Where a servo's lead leaves the case, a tug on the plug must not reach the solder joints, and the wall's edge must not chafe the wires. Depths are from the outer face of the wall, in mm.

- The lead is a flat ribbon of three 1.2 cores, 3.6 x 1.2 overall. It is threaded through before its plug or solder joints are made, and the part must slide along it until the case is closed.
- The wall is 1.04 thick. Its notch is 5.6 wide and 2.6 high, and a flat rim, 1.0 thick, closes it when the case is screwed together.
- Inside, ribs stand 7.2 apart and a circuit board begins 2.06 deep.
- Use is dry, from -10 to 55 °C.
- 100,000 pieces a year.

A grip that appears only when the case closes calls for something soft, so this is TPE. The slot is 3.65 x 1.25 mm, just loose enough to slide on the ribbon. The waist is 3.0 mm high in a 2.6 mm notch, and the 0.4 mm of squeeze closes the slot onto the cores.

A groove 1.08 mm wide takes the wall. Lips stand out 0.7 mm on each side of it, so a pull from either direction meets the wall. The inner lip is 0.9 mm thick and ends 1.98 mm deep, just short of the board.

Outside, a tapered nose, 3.5 mm long, keeps the ribbon off the wall's edge. Its mouth is flared for threading. The mould parts through the middle, and a side core forms the slot.

CAD program (CadQuery, mm):

```python
"""Grommet. Strain relief; x = 0 is the outside of the end wall."""

import cadquery as cq

SIDE_WALL = 1.0
REGISTER_PLAY, LEAD_IN = 0.04, 0.3
CORE_D = 1.2
LEAD_PLAY = 0.05
GROMMET_WAIST, GROMMET_LIP, GROMMET_LIP_T, GROMMET_NOSE = (5.6, 3.0), 0.7, 0.9, 3.5
GROMMET_SLOT = (3 * CORE_D + LEAD_PLAY, CORE_D + LEAD_PLAY)


def lead_way():
    """The grommet's slot, with a funnel at the nose for threading the lead."""
    way = cq.Workplane("YZ").slot2D(*GROMMET_SLOT).extrude(GROMMET_NOSE, both=True)
    funnel = (
        cq.Workplane("YZ")
        .workplane(offset=GROMMET_NOSE - 2 * LEAD_IN)
        .slot2D(*GROMMET_SLOT)
        .extrude(2 * LEAD_IN, taper=-20)
    )
    return way.union(funnel)


width, height = GROMMET_WAIST
groove = SIDE_WALL + 2 * REGISTER_PLAY
lip_profile = (
    cq.Sketch().rect(width + 2 * GROMMET_LIP, height).vertices().fillet(GROMMET_LIP)
)

waist = cq.Workplane("YZ").rect(width, height).extrude(-groove)
lip = (
    cq.Workplane("YZ")
    .workplane(offset=-groove)
    .placeSketch(lip_profile)
    .extrude(-GROMMET_LIP_T)
)
nose = cq.Workplane("YZ").placeSketch(lip_profile).extrude(GROMMET_NOSE, taper=2)

result = waist.union(lip).union(nose).cut(lead_way())
```
